A hand-turned toy head sits on a collar with a hollow spigot hanging through it. Something must hold the head down, keep a friction ring squeezed and limit the turn. Datum: the spigot's lower end, on the neck axis, z up.

- Spigot: 18 mm outside, 15 mm bore, with two screw bosses at x ±6 for 2.3 mm tapping screws.
- Collar sleeve: 22 mm outside, ending at z +1.23. An 18 × 1.5 mm O-ring lies in that gap and turns against greased faces.
- Stops on the collar: radius 11.4 to 15, down to z −2, with faces 42° either side of straight back. The head may turn 30° each way.
- A child may twist the head against a stop with 0.35 N m.
- A four-way plug on its leads must pass through the middle during assembly.
- 100,000 a year.

This is a flat acetal ring, 22 mm across and 2 mm thick, screwed to the spigot's end. Its upper face closes the O-ring's gap, and acetal slides well there.

With stops at ±42° and a turn of ±30°, the lug has to be 24° wide. It reaches out to radius 14.5. The twist puts 350/13 = 27 N on it, 2 mm out from a root 4.6 mm wide: 27 × 2 / (2 × 4.6²/6) = 8 MPa, far below what acetal stands.

A 6 × 11 mm window between the two screw holes passes the plug. Two short arcs, 1.2 mm high, enter the spigot's bore with 0.1 mm of play and guide the ring into place. They stand only in front and behind, and leave 0.1/cos 55° = 0.17 mm sideways, so there the screws, with 0.1 mm of play in their 2.5 mm holes, centre it. That is close enough, as the stops clear the ring's rim by 0.4 mm. Everything draws in one direction, so the mould needs no slide.

CAD program (CadQuery, mm):

```python
"""Neck ring."""

import math

import cadquery as cq

WALL = 1.5
RIB = 1.0
GAP = 0.1  # between the pilots and the spigot's bore
CLEAR = 2.5
SPIGOT_D = 18
NECK_SCREW_X = 6
NECK_RING_D, NECK_RING_T, NECK_WINDOW = 22, 2, (6, 11)  # the window passes the four-way plug
LUG_AT = 90
LUG_ANGLE = 24
LUG_R = 14.5


def sector(r0, r1, start, end, z0, z1):
    """A piece of a ring about the neck's axis, between two angles."""

    def at(r, angle):
        return r * math.cos(math.radians(angle)), r * math.sin(math.radians(angle))

    middle = (start + end) / 2
    return (
        cq.Workplane("XY", origin=(0, 0, z0))
        .moveTo(*at(r0, start))
        .threePointArc(at(r0, middle), at(r0, end))
        .lineTo(*at(r1, end))
        .threePointArc(at(r1, middle), at(r1, start))
        .close()
        .extrude(z1 - z0)
    )


window = cq.Workplane("XY").rect(*NECK_WINDOW).extrude(-NECK_RING_T).edges("|Z").fillet(1.5)

ring = (
    cq.Workplane("XY")
    .circle(NECK_RING_D / 2)
    .pushPoints([(-NECK_SCREW_X, 0), (NECK_SCREW_X, 0)])
    .circle(CLEAR / 2)
    .extrude(-NECK_RING_T)
    .cut(window)
    .union(sector(NECK_RING_D / 2 - 1, LUG_R, LUG_AT - LUG_ANGLE / 2, LUG_AT + LUG_ANGLE / 2, -NECK_RING_T, 0))
)

bore = SPIGOT_D / 2 - WALL - GAP
for a in (90, 270):  # pilots in the spigot
    ring = ring.union(sector(bore - RIB, bore, a - 35, a + 35, 0, 1.2))

result = ring
```
